Linking an air piston to the plate it drives, this rod runs in a 20 mm bronze bush and through a seal whose tightest free lip measures 19.2 mm. Its plate end is the datum: it stands in a loose 19.4 mm recess 2 mm deep, and an M10 bolt enters it by 20 mm. The piston's hub begins at 81 mm, with a 14 mm pilot bore 6.2 mm deep, then an M12 x 1.25 thread to 99 mm; a 9.8 x 2.4 mm O-ring must seal inside that bore. End knocks load the rod to 8.3 kN. A fitter has to hold it with a thin 17 mm spanner, 7.3 mm thick, while the plate stands 11.5 mm from the cylinder. The yearly quantity is 4,000.

C45 bar is turned at both ends, ground to 19.88 mm, then hard chromed and polished for the seal. After chroming and the bush's closing under its press fit, about 0.06 mm of play remains.

At the piston end a 3 mm spigot centres the piston and the shoulder at 81 mm takes the push. The thread's relief, 10 mm in diameter and 3 mm wide, doubles as the O-ring's seat, so no separate groove is needed. It is also the weakest section: 8,300 / 78.5 = 106 MPa, which C45 carries easily.

The plate end is reduced to 19 mm so that it passes inside the seal's lips, with a 2 mm long cone up to full size. Its 17 mm flats are 11 mm long. With 2 mm in the plate's recess, 9 mm stays clear for the spanner. The M10 thread is 23 mm deep, 3 mm more than the bolt needs.

CAD program (FreeCAD, mm):

```python
"""Piston rod. The plate's end lies on z = 0; the far end is piloted and screwed into the piston."""

from math import radians, tan

import FreeCAD as App
import Part
from FreeCAD import Vector

EDGE = 0.5  # lead-in at bore mouths and broken edges
DRILL_POINT = 140
LIP, RING_T = 4, 2.5
M10 = 10
M10_DRILL = 8.6
PLATE_T = 16
PLATE_REACH = 78
ROD_PILOT_DEPTH = 2
ROD_D = 20
RUNNING_PLAY = 0.12  # as ground: chrome takes 0.03 of it, and a bush closes by 0.03 as it is pressed in
M12 = 12
ROD_THREAD_L = 23
ROD_DRILL_L = 28
ROD_CHAMFER, ROD_LEAD = 0.5, 2
ROD_END_D, FLATS_AF, FLATS_L = 19, 17, 11  # flats for a spanner 7.3 thick behind the plate, on an end that passes inside the rod seal's lips
SPIGOT_D = 14
SPIGOT_L = 3
SPIGOT_PLAY = 0.03
SHOULDER_CHAMFER = 0.3
RELIEF_D = 10
RELIEF_W = 3
PISTON_L = 13
HUB_L = 2.5
BOSS_H = 5.5
COLLAR_L = 16
BUMPER_SEAT_DEPTH = 2
BUMPER_T = 4.5
PLATE_FACE_X = -PLATE_REACH
PLATE_BACK_X = PLATE_FACE_X + PLATE_T
COLLAR_X = LIP + RING_T - BOSS_H
PISTON_X = COLLAR_X + COLLAR_L - BUMPER_SEAT_DEPTH + BUMPER_T
ROD_X = PLATE_BACK_X - ROD_PILOT_DEPTH
ROD_SHOULDER_Z = PISTON_X - HUB_L - ROD_X
ROD_L = ROD_SHOULDER_Z + PISTON_L + 2 * HUB_L


def half_section(points):
    """The closed outline (radius, z) of a round piece."""
    corners = [Vector(radius, 0, z) for radius, z in points]
    return Part.Face(Part.makePolygon(corners + corners[:1]))


def point_length(d):
    return d / 2 / tan(radians(DRILL_POINT / 2))


def drilling(drill_d, depth, thread_d, thread_l, mouth_d):
    """The room of a drilled hole that goes down from z = 0, with its thread and countersink."""
    section = half_section([(0, 0), (mouth_d / 2, 0), (thread_d / 2, (thread_d - mouth_d) / 2),
                            (thread_d / 2, -thread_l), (drill_d / 2, -thread_l),
                            (drill_d / 2, -depth), (0, -depth - point_length(drill_d))])
    return section.revolve(Vector(0, 0, 0), Vector(0, 0, 1), 360)


r, end_r, spigot_r = (ROD_D - RUNNING_PLAY) / 2, ROD_END_D / 2, (SPIGOT_D - SPIGOT_PLAY) / 2
spigot_end, thread_chamfer = ROD_SHOULDER_Z + SPIGOT_L, (M12 - RELIEF_D) / 2
section = half_section([(0, 0), (end_r - ROD_CHAMFER, 0), (end_r, ROD_CHAMFER), (end_r, FLATS_L), (r, FLATS_L + ROD_LEAD),
                        (r, ROD_SHOULDER_Z - SHOULDER_CHAMFER), (r - SHOULDER_CHAMFER, ROD_SHOULDER_Z), (spigot_r, ROD_SHOULDER_Z),
                        (spigot_r, spigot_end - SHOULDER_CHAMFER), (spigot_r - SHOULDER_CHAMFER, spigot_end),
                        (RELIEF_D / 2, spigot_end), (RELIEF_D / 2, spigot_end + RELIEF_W), (M12 / 2, spigot_end + RELIEF_W),
                        (M12 / 2, ROD_L - thread_chamfer), (RELIEF_D / 2, ROD_L), (0, ROD_L)])
rod = section.revolve(Vector(0, 0, 0), Vector(0, 0, 1), 360)

hole = drilling(M10_DRILL, ROD_DRILL_L, M10, ROD_THREAD_L, M10 + EDGE)
rod = rod.cut(hole.rotated(Vector(0, 0, 0), Vector(1, 0, 0), 180))

for y in (FLATS_AF / 2, -FLATS_AF / 2 - ROD_D):
    rod = rod.cut(Part.makeBox(2 * ROD_D, ROD_D, FLATS_L, Vector(-ROD_D, y, 0)))

result = rod.removeSplitter()
Part.show(result)
```
